A six-axis robot arm stands on a round steel plate of 160 mm, with eight M8 threads on a 136 mm circle and a 40 mm hole for leads in the middle. Design the foot between this plate and the arm's first joint. The joint ends downward in a spigot of 90.05 mm diameter, 17.5 mm long, below a collar of 102 mm whose face lies 51 mm above the plate. Six M6 threads point inward round the spigot, 9 mm below that face. Arm torque reaches 484 N m at the peak, twisting or tilting. A cable carrier and a cover turn round the foot and leave a 166 mm bore for the first 25 mm, narrowing to 150 mm higher up. Damp air; 50 a year.

Everything here is round about one axis, so the foot is turned from aluminium bar in one piece, then drilled and powder coated. The socket is masked and stays bare: a coat of some 0.08 mm would more than fill its gap of 0.025 mm a side, and the compound must grip metal.

A 12 mm flange of 160 mm matches the plate and clears the turning carrier by 3 mm. Tilting pulls each M8 screw with 4 × 484 / (8 × 0.136) = 1.8 kN, which is light for that size. Above the flange the foot narrows to the collar's 102 mm, with a short cone at the root.

The socket is 90.1 mm in bore and 18 mm deep. Its small gap takes retaining compound, which carries the torque at about 2.2 MPa in shear when twisted and twice that when tilted; six countersunk M6 screws secure it. The wall of nearly 6 mm sees some 12 MPa in tilting, more beside the screw holes, still far below what the alloy bears. Below the socket an 84 mm bore leaves a step, and passes the leads.

The part in FreeCAD (millimetres):

```python
"""Arm foot."""

import math
import FreeCAD as App
import Part
from FreeCAD import Vector

ARM_PLATE_TOP = 1085
SHOULDER_Z = 1222
FOOT_D, FOOT_T, FOOT_PCD = 160, 12, 136
HUB_COLLAR = 3
LEAD_IN = 0.5

OUT_Z = 25
HUB_Z = OUT_Z + HUB_COLLAR
STUB_Z, STUB, STUB_M = -58, 102, 6
SOCKET, SOCKET_DEEP = 90, 18
SOCKET_PLAY = 0.1
STUB_SCREWS = 6
CLEARANCE = {3: 3.4, 4: 4.5, 5: 5.5, 6: 6.6, 8: 9, 10: 11}


def polar(radius, angle):
    return radius * math.cos(math.radians(angle)), radius * math.sin(math.radians(angle))


def circle_of(diameter, count=12, start=0):
    return [polar(diameter / 2, start + 360 * k / count) for k in range(count)]


def holes_down(spots, z, d, depth):
    return [Part.makeCylinder(d / 2, depth + 3, Vector(x, y, z + 3), Vector(0, 0, -1)) for x, y in spots]


def turned(outside, bore):
    """A body of revolution about z. Both outlines are lists of (diameter, z), from the top down."""
    points = [Vector(d / 2, 0, z) for d, z in [*outside, *bore[::-1]]]
    section = Part.Face(Part.makePolygon(points + points[:1]))
    return section.revolve(Vector(0, 0, 0), Vector(0, 0, 1), 360)


def radial_holes(diameter, z, d, depth, sink):
    """Countersunk holes that run from this diameter towards the z axis."""
    r = d / 2
    outline = [(0, -12), (sink / 2 + 0.4, -12), (sink / 2 + 0.4, -0.4), (r, sink / 2 - r), (r, depth), (0, depth)]
    points = [Vector(diameter / 2 - v, 0, z + u) for u, v in outline]
    section = Part.Face(Part.makePolygon(points + points[:1]))
    cutter = section.revolve(Vector(0, 0, z), Vector(1, 0, 0), 360)
    return [cutter.rotated(Vector(0, 0, 0), Vector(0, 0, 1), 360 * k / STUB_SCREWS) for k in range(STUB_SCREWS)]


FOOT_H = SHOULDER_Z + STUB_Z - HUB_Z - ARM_PLATE_TOP
FOOT_OUTLINE = ([(STUB, FOOT_H), (STUB, FOOT_T + 4), (STUB + 8, FOOT_T), (FOOT_D - 2, FOOT_T), (FOOT_D, FOOT_T - 1), (FOOT_D, 0)],
                [(SOCKET + SOCKET_PLAY + 2 * LEAD_IN, FOOT_H), (SOCKET + SOCKET_PLAY, FOOT_H - LEAD_IN), (SOCKET + SOCKET_PLAY, FOOT_H - SOCKET_DEEP),
                 (SOCKET - 6, FOOT_H - SOCKET_DEEP), (SOCKET - 6, 0)])
FOOT_HOLES = holes_down(circle_of(FOOT_PCD, 8, 22.5), FOOT_T, CLEARANCE[8], FOOT_T + 3)
FOOT_SIDE_HOLES = radial_holes(STUB, FOOT_H - SOCKET_DEEP / 2, CLEARANCE[STUB_M], 9, sink=2.24 * STUB_M)

foot = turned(*FOOT_OUTLINE).cut(FOOT_HOLES + FOOT_SIDE_HOLES)

result = foot
Part.show(result)
```
